- Closes the round well in the middle of a wheel's hub cap and hides the wheel screw; visible on the finished machine.
- Datum: the hub cap's outer face, depths counted inward.
- The well is moulded with draft: 55.6 mm across at the face and 55.0 at its floor, 17.5 deep.
- The head of the wheel screw stands in the middle, its top 11.5 deep.
- The cap should sit flush, come out again for service and stay in while the wheel turns at 107 rpm.
- Floor water and detergent splash it.
- Needed: 400 a year.

A drafted well can't hold a plain push fit, because its size changes with depth. An O-ring takes up the difference. A 51 x 2.5 mm ring sits in a groove 3.4 mm wide and 51.4 mm across at its root. At that depth the well is about 55.4 mm across, so the ring is squeezed by about 0.5 mm of its 2.5. That grips and seals, yet lets go to a suction cup.

The plug itself is 54.7 mm across, which leaves at least 0.2 mm all round. It is 11.5 mm thick, so it stops on the screw's head just as its face comes flush. Both rims have 0.5 mm chamfers, the inner one to lead it in.

It is turned from grey acetal bar. Acetal shrugs off water and cleaner, cuts to a clean groove, and needs no paint. Four hundred simple discs a year don't call for a mould.

CAD program (CadQuery, mm):

```python
"""Centre cap. A plug that stops on the wheel screw; a 51 x 2.5 O-ring grips the hub cap.

z runs outward along the wheel's axis from the machine's middle; the hub cap's outer face is at z = 390.
"""

import cadquery as cq

CAP_Y = 390
CENTRE_D = 55
HUB_Y = 330
HUB_L = 40
CAP_RING_Y = 385

r, root, z0, groove = CENTRE_D / 2 - 0.15, CENTRE_D / 2 - 1.8, HUB_Y + HUB_L + 8.5, (CAP_RING_Y - 1.7, CAP_RING_Y + 1.7)

# Half a section (radius, z) to revolve about Z.
cap = (
    cq.Workplane("XZ")
    .polyline([
        (0, z0),
        (r - 0.5, z0),
        (r, z0 + 0.5),
        (r, groove[0]),
        (root, groove[0]),
        (root, groove[1]),
        (r, groove[1]),
        (r, CAP_Y - 0.5),
        (r - 0.5, CAP_Y),
        (0, CAP_Y),
    ])
    .close()
    .revolve(360, (0, 0), (0, 1))
)

result = cap
```
